- Covers the hatch over the electronics of a small indoor quadcopter, and gives it its coloured top.
- Datum: the craft's vertical axis, with z = 0 on the deck.
- Deck: flat, with a 34.4 mm hatch. On the x and y axes the hatch has slots 4.4 mm wide, out to radius 19.16.
- Below each slot hangs a wall with its inner face at radius 19.2 and its lower edge at z -6.5.
- An antenna wire lies inside, up to z 2.
- Propeller tips sweep to within 22.9 mm of the axis; the blades' lowest point is at z 7.6.
- It goes on by hand push, once, and must stay on in 1 m falls. It may come off only when the deck has been removed and can be reached from below.
- 100,000 a year.

Since the canopy is fitted once and freed only from below, I can use hooks with square ledges, which do not cam open under a pull. It needs no screws.

ABS moulds the dome and four hooks in one, all 0.9 mm thick. The dome is 38 mm across, so its skirt rests on the deck outside the hatch, and 7 mm high, which keeps it below the blades.

The hooks are the skirt carried on downward, 4 mm wide. Each ledge lies 6.7 mm below the deck, 0.2 mm under the wall it catches, and overlaps it by 0.5 mm. Going through the slot, the hook bends in about 0.55 mm: 1.5 x 0.9 x 0.55 / 6.7² = 1.7% strain, acceptable for a single push in ABS. A 1.2 mm lead-in starts it.

The hooks' sides taper downward and the barbs face outward, so the tool opens straight.

The part in CadQuery (millimetres):

```python
"""Canopy. Here z = 0 is the floor under the craft's feet, so the deck, the brief's z = 0, lies at DECK_Z."""

import math
import cadquery as cq

WALL = 0.9
DRAFT = 1.0
PLAY = 0.1
DECK_Z = 31.5
CANOPY_D, CANOPY_SKIRT, CANOPY_H = 38, 1.2, 7
HOOK_W, BARB, BARB_LAND, BARB_LEAD = 4, 0.6, 0.4, 1.2
CATCH_Z = 25
CREST_Z = CATCH_Z - 2 * PLAY  # a square ledge; the canopy comes off with the deck, and its hooks are then freed from below


def lean(height, angle=DRAFT):
    return height * math.tan(math.radians(angle))


def canopy_dome(inset=0):
    """The dome with its skirt carried on down to the hooks' tips; with an inset, the room inside."""
    r, tip_z, knee_z = CANOPY_D / 2 - inset, CREST_Z - BARB_LAND - BARB_LEAD - inset, DECK_Z + CANOPY_SKIRT
    top_z, knee_r, bend_r = DECK_Z + CANOPY_H - inset, r - lean(CANOPY_SKIRT), 3.5 - inset

    def bend(turn):
        start, end = math.radians(DRAFT), math.radians(DRAFT + turn)
        return (
            knee_r + bend_r * (math.cos(end) - math.cos(start)),
            knee_z + bend_r * (math.sin(end) - math.sin(start)),
        )

    # The crown's arc is level at the top
    x, z = bend(58)
    chord, slope = math.hypot(x, top_z - z), math.atan2(top_z - z, x)
    crown = (chord / 2, top_z - chord / 2 * math.tan(slope / 2))
    return (
        cq.Workplane("XZ")
        .moveTo(0, tip_z)
        .lineTo(r + lean(DECK_Z - tip_z), tip_z)
        .lineTo(knee_r, knee_z)
        .threePointArc(bend(29), (x, z))
        .threePointArc(crown, (0, top_z))
        .close()
        .revolve(360, (0, 0), (0, 1))
    )


dome, room = canopy_dome(), canopy_dome(WALL)
r, tip_z = CANOPY_D / 2 + lean(DECK_Z - CATCH_Z), CREST_Z - BARB_LAND - BARB_LEAD
barbs = (
    cq.Workplane("XZ")
    .polyline([(r - WALL / 2, CREST_Z), (r + BARB, CREST_Z), (r + BARB, CREST_Z - BARB_LAND), (r - WALL / 4, tip_z), (r - WALL / 2, tip_z)])
    .close()
    .revolve(360, (0, 0), (0, 1))
)
canopy = dome.union(barbs).cut(room)

# Below the deck only the four hooks remain
side, depth = CANOPY_D / 2, DECK_Z - tip_z + 1
middle = HOOK_W / 2 + side / 2
gap = (
    cq.Workplane("XY", origin=(middle, middle, DECK_Z))
    .rect(side, side)
    .workplane(offset=-depth)
    .rect(side + 2 * lean(depth), side + 2 * lean(depth))
    .loft(ruled=True)
)
for i in range(4):
    canopy = canopy.cut(gap.rotate((0, 0, 0), (0, 0, 1), 90 * i))

result = canopy
```
